A three-digit counter needs carry pinions, two per instrument, so 40,000 a year. Once per turn of one drum, the pinion must advance the next drum by a tenth. Between carries it must lock that drum. Loads are finger-light.

The pinion turns on a fixed 1.5 mm pin, 9.8 mm from the drums' axis. Heights are from its underside. The driven drum has 20 teeth of module 0.7, 20° pressure angle, from −0.25 to 1.15. The driving drum has two teeth of the same size from 1.35 to 2.35. Above them is its plain 15 mm rim, with one notch from 2.35 to 3.55 over the gap between those teeth. The two pinions stack on the same pin at 6.2 mm pitch, and the lower one stands on a 2.6 mm nose.

Two driving teeth must give a tenth of a turn, which is two teeth of 20. With 9.8 mm between centres and module 0.7, the pinion gets eight teeth, and each carry turns it a quarter.

Locking comes from tooth height. All eight teeth are 2 mm high, so they mesh with both drums and pass 0.35 mm under the rim. Every other tooth runs on to 3.2 mm. Two of these long teeth rest against the plain rim and stop the pinion turning until the notch arrives.

A 3.4 mm hub carries on to 6.16 mm and spaces the next pinion. It ends in a 2.6 mm nose, so the thrust face is small and drags little. The bore is 1.62 mm on the 1.5 mm pin. PA6 is tough in small teeth. All the steps face one way, so the mould opens straight.

The part in FreeCAD (millimetres):

```python
"""Pinion. Every other tooth is long, and rides on the drum's rim between carries."""

from math import acos, cos, pi, radians, sin, tan

import FreeCAD as App
import Part
from FreeCAD import Vector

drum_pitch = 6.2
module = 0.7
pinion_teeth = 8
backlash = 0.08
notch_h = 1.2
pinion_root = 2.1
pinion_tip = 3.4
pinion_gear_h = 2
pinion_hub = 3.4
thrust_d, thrust_h = 2.6, 0.9  # a pinion stands on a narrow nose, inside the circle on which its gate runs
axle_d = 1.5
axle_play = 0.06


def tooth(count, root, tip):
    """An involute tooth along X, radial under its base circle."""
    pitch_r = module * count / 2
    base = pitch_r * cos(radians(20))

    def involute(r):
        angle = acos(min(1, base / r))
        return tan(angle) - angle

    def flank(r, side):
        angle = (pi * module / 2 - backlash) / (2 * pitch_r) + involute(pitch_r) - involute(r)
        return Vector(r * cos(angle), side * r * sin(angle), 0)

    radii = (root - 0.2, base, (base + tip) / 2, tip)
    a, b, c, d = [flank(r, -1) for r in radii]
    h, g, f, e = [flank(r, 1) for r in radii]
    outline = [
        Part.LineSegment(a, b),
        Part.Arc(b, c, d),
        Part.LineSegment(d, e),
        Part.Arc(e, f, g),
        Part.LineSegment(g, h),
        Part.LineSegment(h, a),
    ]
    return Part.Face(Part.Wire([curve.toShape() for curve in outline]))


one, top = tooth(pinion_teeth, pinion_root, pinion_tip), drum_pitch - 0.04
origin, axis = Vector(0, 0, 0), Vector(0, 0, 1)
step = 360 / pinion_teeth

# the root cylinder's seam is turned into a long tooth
root = Part.makeCylinder(pinion_root, pinion_gear_h + notch_h).rotated(origin, axis, step)
teeth = []
for i in range(pinion_teeth):
    height = pinion_gear_h + notch_h if i % 2 else pinion_gear_h
    teeth.append(one.extrude(Vector(0, 0, height)).rotated(origin, axis, i * step))

hub = Part.makeCylinder(pinion_hub / 2, top - thrust_h)
nose = Part.makeCone(pinion_hub / 2, thrust_d / 2, thrust_h, Vector(0, 0, top - thrust_h))
pinion = root.multiFuse(teeth + [hub, nose])
pinion = pinion.cut(Part.makeCylinder(axle_d / 2 + axle_play, top + 2, Vector(0, 0, -1)))

result = pinion.removeSplitter()
Part.show(result)
```
